Between the lid and the chamber of a benchtop centrifuge we need a seal that keeps spray from blood and urine samples inside. Radii are from the chamber's axis, heights from the top of its rim.

- Rim: a flat from radius 99.3 to 101.5 mm, with a sharp inner edge.
- Lid: a downward edge, 2.2 mm thick at its tip and 2.5 mm at its root, inner radius 98 mm, tip at 3.5 mm and root at 8.5 mm with the lid shut. It runs round 294°, then turns outward at both ends on a 16 mm radius, toward hinge ears that start 91 mm behind the axis. No seal is needed between the hinges.
- Once latched, the lid's front can rise by 0.2 mm.
- A hand pressing about 200 mm in front of the hinges must close the lid with 40 N at most, catch included.
- Wiped with water and 70% ethanol; 2 to 40 °C.
- The seal must come off and go on by hand.
- Quantity: 2,000 a year.

The closing force sets the shape. Solid rubber squeezed round 294° would be far too stiff, so the seal is a lip that bends. I have it compression moulded in silicone, which stays soft and takes the ethanol.

The lip leans outward and tapers from 2 mm to about 1.25 mm. It meets the rim with a land only 0.3 mm wide, more than 0.5 mm outside the sharp inner edge. The shut lid bends it back by 0.6 mm, into a free space 2.3 mm high behind it. When the latched lid rises by 0.2 mm, 0.4 mm of press remains.

A channel holds the seal on the lid. It is about 0.65 mm narrower than the edge it grips, so it needs no glue and can be pulled off.

The moulded shape follows the lid's edge, including 28° of the outward curve at each end, and stops short of the hinge ears.

I expect about 28 N at the hand with a dry lip. A tacky one could exceed 40 N, so first samples must be measured.

CAD program (FreeCAD, mm):

```python
"""Gasket, drawn unbent in its place on the shut lid. The chamber's axis is z, the top of its rim lies at z = 179.5, and the hinges are toward +y."""

import FreeCAD as App
import Part
from FreeCAD import Vector

RIM_Z = 179.5
LINER_R = 98
LIP_Z = 183
FLANGE_Z = 188
BAY_ANGLE = 33
BAY_BLEND = 16
GASKET_CURL, GASKET_Z = 28, 181.8  # degrees of the lid edge's outward curve that each end follows; height of the channel's underside
UP = Vector(0, 0, 1)
BAY_FLANK = App.Rotation(UP, -BAY_ANGLE).multVec(Vector(0, LINER_R + BAY_BLEND, 0))  # the centre of the lid edge's outward curve at the +x end


def profile(points):
    """The outline through (x, z), as a face on the XZ plane."""
    corners = [Vector(x, 0, z) for x, z in points]
    return Part.Face(Part.makePolygon(corners + corners[:1]))


GASKET_LAND_R, GASKET_PRESS = (99.9, 100.2), 0.6
GASKET_SECTION = [(96, 187), (96, 180.8), *[(r, RIM_Z - GASKET_PRESS) for r in GASKET_LAND_R], (100.5, 180), (98.5, GASKET_Z),
                  (103, GASKET_Z), (103, FLANGE_Z), (100.2, FLANGE_Z), (100.1, LIP_Z), (98.5, LIP_Z), (98.4, 187)]

section = profile(GASKET_SECTION).rotated(Vector(0, 0, 0), UP, 90 - BAY_ANGLE)
curl = section.revolve(BAY_FLANK, -UP, GASKET_CURL)
ring = section.revolve(Vector(0, 0, 0), -UP, 360 - 2 * BAY_ANGLE)
gasket = ring.multiFuse([curl, curl.mirror(Vector(0, 0, 0), Vector(1, 0, 0))]).removeSplitter()

result = gasket
Part.show(result)
```
